- Job: the driven half of a hinge in a light robot arm, used at elbow and wrist: 6,000 a year.
- Datum: centre of the flat mounting face, z toward the hinge axis, which lies along x at z = 22.
- Behind the face: a bracket with M2 threads on a 14 mm circle.
- Drive side: a servo horn 19 mm across with its face at x = −17.98, four M2 threads on a 14 mm circle, and a spigot 7.85 mm across and 0.5 mm high. Its centre screw must be reachable.
- Other side: a 3.5 mm nylon pivot on the axis, entering from outside. Its grip allows the outer face at x = 19.5.
- Between them the next link sweeps a radius of 15.5 mm about the axis. At the wrist a 1.21 mm plate and 1.6 mm screw heads also lie on the inner floor.
- Torque: 0.216 N m at stall, 0.104 N m held.

The hinge needs support on both sides of the moving link, which suits a folded U. I use 1.52 mm 5052, laser-cut and folded, with the pivot hole reamed before anodising.

The U is 39 mm wide outside and 20 mm deep, with cheeks rounded about the axis. The inner floor is 20.5 mm from the axis. Take off the plate and screw heads and 17.7 mm remains, 2.2 mm more than the link sweeps.

The drive cheek has an 8 mm hole that centres on the horn's spigot and admits a driver to its centre screw. Four 2.4 mm holes take the torque: 0.216 / (4 × 0.007) = 7.7 N a screw at stall. The other cheek has a 3.7 mm hole, which gives the nylon pivot 0.2 mm of play.

The floor repeats the horn's hole pattern. Slots are cut in the floor and the pivot cheek.

CAD program (OpenSCAD, mm):

```openscad
// Fork. Stands on its web: the horn's cheek on -x, the rivet's on +x. Elbow and wrist take the same.

$fn = 96;
eps = 0.01;

SHEET = 1.52;
BEND_RATIO = 1; // inside radius over thickness, the least that 5052 takes
CLEAR = 2.4; // M2 screw
HORN_PCD = 14; // four screws round a centre hole, at every joint
CENTRE_HOLE = 8;
LINK_W = 20;
FORK_W = 39;
FORK_AXIS = 22;
FORK_SLOT = [9, 3.8];
FORK_SLOT_Z = 10.5;
WEB_SLOT = [12, 2.4];
WEB_SLOT_X = 11.7;
RIVET_BEARING = 3.7;

module rounded_rectangle(width, height, r) {
    offset(r = r)
        square([width - 2 * r, height - 2 * r], center = true);
}

// Overall length and width, lengthwise along y.
module slot(size) {
    hull()
        for (side = [-1, 1])
            translate([0, side * (size[0] - size[1]) / 2])
                circle(d = size[1]);
}

// A folded U that stands on its web, outside sizes.
module u_section(width, height, thickness = SHEET) {
    intersection() {
        translate([0, height])
            difference() {
                rounded_rectangle(width, 2 * height, (1 + BEND_RATIO) * thickness);
                rounded_rectangle(width - 2 * thickness, 2 * height - 2 * thickness, BEND_RATIO * thickness);
            }
        translate([-width / 2, 0])
            square([width, height]);
    }
}

module horn_pattern(screw_hole, centre = CENTRE_HOLE) {
    circle(d = centre);
    for (angle = [0, 90, 180, 270])
        rotate(angle)
            translate([HORN_PCD / 2, 0])
                circle(d = screw_hole);
}

module cheek_outline() {
    translate([-LINK_W / 2, 0])
        square([LINK_W, FORK_AXIS]);
    translate([0, FORK_AXIS])
        circle(d = LINK_W);
}

module fork() {
    difference() {
        intersection() {
            rotate([90, 0, 0])
                linear_extrude(LINK_W, center = true)
                    u_section(FORK_W, FORK_AXIS + LINK_W);
            rotate([90, 0, 90])
                linear_extrude(2 * FORK_W, center = true)
                    cheek_outline();
        }

        translate([-FORK_W, 0, 0])
            rotate([90, 0, 90])
                linear_extrude(FORK_W)
                    translate([0, FORK_AXIS])
                        horn_pattern(CLEAR);

        rotate([90, 0, 90])
            linear_extrude(FORK_W) {
                translate([0, FORK_AXIS])
                    circle(d = RIVET_BEARING);
                translate([0, FORK_SLOT_Z])
                    slot(FORK_SLOT);
            }

        translate([0, 0, -eps])
            linear_extrude(SHEET + 2 * eps) {
                horn_pattern(CLEAR);
                for (x = [WEB_SLOT_X, -WEB_SLOT_X])
                    translate([x, 0])
                        slot(WEB_SLOT);
            }
    }
}

fork();
```
